Two of these stand on the arm of a weight carriage and hold the pulley by which a cable lifts it. Heights are from the arm's top face.

- Arm: square tube, 50 mm wide and level. The plates stand on it 22 mm apart, in line with the arm.
- Pulley: 75 mm across, on an M10 bolt, normally 91 mm up.
- Two strands of cable lift the pulley with 690 N in all.
- Cables differ in length and stretch. It must be possible to lower the pulley by 40 mm or raise it by 20 mm with a spanner; the fine setting is made at the cable's end.
- Indoors. Four a machine, so 6,000 a year.

Slack is taken up by moving the pulley's bolt, so each plate has a row of four 11 mm holes, 20 mm apart, at 51, 71, 91 and 111 mm. With two strands, one hole is worth 40 mm of cable. Holes 20 mm apart keep 9 mm of steel between them. In the lowest one the pulley still clears the arm by 51 − 37.5 = 13.5 mm.

Strength asks for little: 345 N a plate over (50 − 11) × 3 = 117 mm² is 3 MPa. Plain 3 mm S235 sheet is enough. It is 50 mm wide, which gives a long weld on the arm, and the top is rounded about the last hole. It is laser cut, deburred, welded on and powder coated.

CAD program (OpenSCAD, mm):

```openscad
// Fork plate. The row of holes takes up slack in the cable.
// z = 0 is the pulley's normal hole, 91 mm above the arm's top face.

$fn = 96;

POST = 50;
HALF = POST / 2;
THIN = 3;
BOLT_HOLE = 11;
WEIGHT_PULLEY = [495, 566];
WEIGHT_ARM_Z = 450;
FORK_PITCH = 20;

foot = WEIGHT_ARM_Z + HALF - WEIGHT_PULLEY[1];

module profile() {
    difference() {
        union() {
            translate([-HALF, foot])
                square([POST, FORK_PITCH - foot]);
            translate([0, FORK_PITCH])
                circle(r = HALF);
        }
        for (k = [-2 : 1])
            translate([0, k * FORK_PITCH])
                circle(d = BOLT_HOLE);
    }
}

rotate([90, 0, 90])
    linear_extrude(height = THIN, center = true)
        profile();
```
